Inside the base of a hanging robot the cables lie in one loose turn, in a greased sleeve 17 mm thick. The turn winds and unwinds as the robot swings ±180°. Below it are cast ribs and screw heads that would wear it through. Give it something smooth to lie on.

Datum: the swing axis and the ceiling face, z downward. Three machined pads stand at z = 44, on a 350 mm circle at 0, 120 and 240°. The base is 396 mm across inside. A plastic liner leads the cables down the middle. Its mouth is 130 mm across, and its rim, 142 mm across, lies just below z = 44 and must be held down by this part.

Keep clear of an oil well with |x| under 45 and y below −150. The cables arrive from behind, so leave x below −120 open. A closing sheet at z = 10 leaves little height. 400 a year, without a mould.

The cables need a flat, slippery floor, and acetal is slippery without oil. I cut it by laser from 4 mm sheet, which needs no mould.

The plate is a 390 mm disc, so it fits into the base with a few millimetres to spare. It rests on the three pads and reaches up to z = 40. That leaves 30 mm under the closing sheet for a sleeve of 17 mm.

Anything that stands up would rub the sleeve, so three countersunk M5 hold it, with their heads flush.

The middle hole is 130.6 mm. It fits round the liner's mouth with 0.3 mm of play and covers the liner's rim. The plate so holds the liner without screws of its own, and the sleeve passes from one to the other without a step.

A straight cut at x = −118 lets the cables in from behind. A notch 96 mm wide clears the oil well by 3 mm.

The part in CadQuery (millimetres):

```python
"""Slide plate."""

import cadquery as cq

CLEARANCE = {3: 3.4, 4: 4.5, 5: 5.5, 6: 6.6, 8: 9, 10: 11, 12: 13.5, 16: 18.5}

STOCK = 3
BOLT_SIZE, BOLT_LEVEL, BOLT_CIRCLE, BOLT_COUNT, BOLT_GRIP = 5, 40, 350, 3, 4  # the heads bear at level and clamp grip mm
SLIDE_D, SLIDE_REAR, SUNK_HEAD = 390, -118, 11.2  # ISO 10642
LINER_PLAY = 0.3
BELL_D = 130
OIL_WELL = (37, -158)
WELL_WALL = 8

half, side = OIL_WELL

rear = (
    cq.Workplane("XY", origin=(SLIDE_REAR - SLIDE_D, 0, BOLT_LEVEL))
    .box(SLIDE_D, SLIDE_D, BOLT_GRIP, centered=(False, True, False))
)
well = (
    cq.Workplane("XY", origin=(0, side + WELL_WALL + STOCK - 100, BOLT_LEVEL))
    .box(2 * (half + WELL_WALL + STOCK), 100, BOLT_GRIP, centered=(True, False, False))
    .edges("|Z")
    .fillet(16)
)

result = (
    cq.Workplane("XY", origin=(0, 0, BOLT_LEVEL))
    .circle(SLIDE_D / 2)
    .circle(BELL_D / 2 + LINER_PLAY)
    .extrude(BOLT_GRIP)
    .cut(rear)
    .cut(well)
    .faces("<Z")
    .workplane(centerOption="ProjectedOrigin", origin=(0, 0, 0))
    .polarArray(BOLT_CIRCLE / 2, 0, 360, BOLT_COUNT)
    .cskHole(CLEARANCE[BOLT_SIZE], SUNK_HEAD, 90)
)
```
